The drive shaft of a wafer slide turns in two small ball bearings, pushed from below into a bore in the base. Something has to keep them there.

- The bore is 13 mm across, with its mouth chamfered to 14 mm. The lower bearing's outer ring ends level with the base's underside.
- Three M2 threads surround it, equally spaced on a 17.5 mm circle.
- A shaft collar, 8 mm across, turns in the middle and reaches 3 mm below the underside.
- A coupling, 20 mm across, turns 4 mm below the underside. Screw heads, 1.3 mm high and 3.5 mm across, must clear it too.
- A motor bracket stands 14 mm from the shaft's axis.
- Belt pull is radial. Along the axis there is only the weight of the turning parts, under 1 N.
- It must go on after the shaft is in, and come off for a bearing change.
- Clean room; 120 a year.

With under 1 N to hold, space decides the shape. A flat ring, 2 mm thick, plus 1.3 mm of screw head leaves 0.7 mm to the turning coupling.

The 11 mm bore covers the outer ring's edge by 1 mm all round. It also leaves 1.5 mm round the shaft's collar, so the retainer slips on over the collar once shaft and bearings are in place.

The outside is 22 mm across. The screw heads reach 21 mm, so they bear fully on the ring, and the bracket is still 3 mm away. The three 2.4 mm holes leave about 1 mm of metal outside them.

The bearing ends level with the base, so a bent or burred ring would leave it loose or press it unevenly. I therefore grind the seat face flat. The ring is turned and bored from stainless 303 in one holding, its holes are drilled in a jig, and it is passivated.

The part in CadQuery (millimetres):

```python
"""Bearing retainer."""

import math
import cadquery as cq

CLEAR = {2: 2.4, 2.5: 2.9, 3: 3.4, 4: 4.5}
EDGE = 0.3
LIP_D = 11
RETAINER_D, RETAINER_T, RETAINER_PCD = 22, 2, 17.5


def circle_of(pcd, count, start):
    return [(pcd / 2 * math.cos(a), pcd / 2 * math.sin(a)) for a in (math.radians(start + 360 * k / count) for k in range(count))]


RETAINER_SCREWS = circle_of(RETAINER_PCD, 3, 90)

retainer = (
    cq.Workplane("XY")
    .circle(RETAINER_D / 2)
    .extrude(-RETAINER_T)
    .faces("<Z")
    .edges()
    .chamfer(EDGE)
    .faces(">Z")
    .workplane(origin=(0, 0, 0))
    .hole(LIP_D)
    .pushPoints(RETAINER_SCREWS)
    .hole(CLEAR[2])
)

result = retainer
```
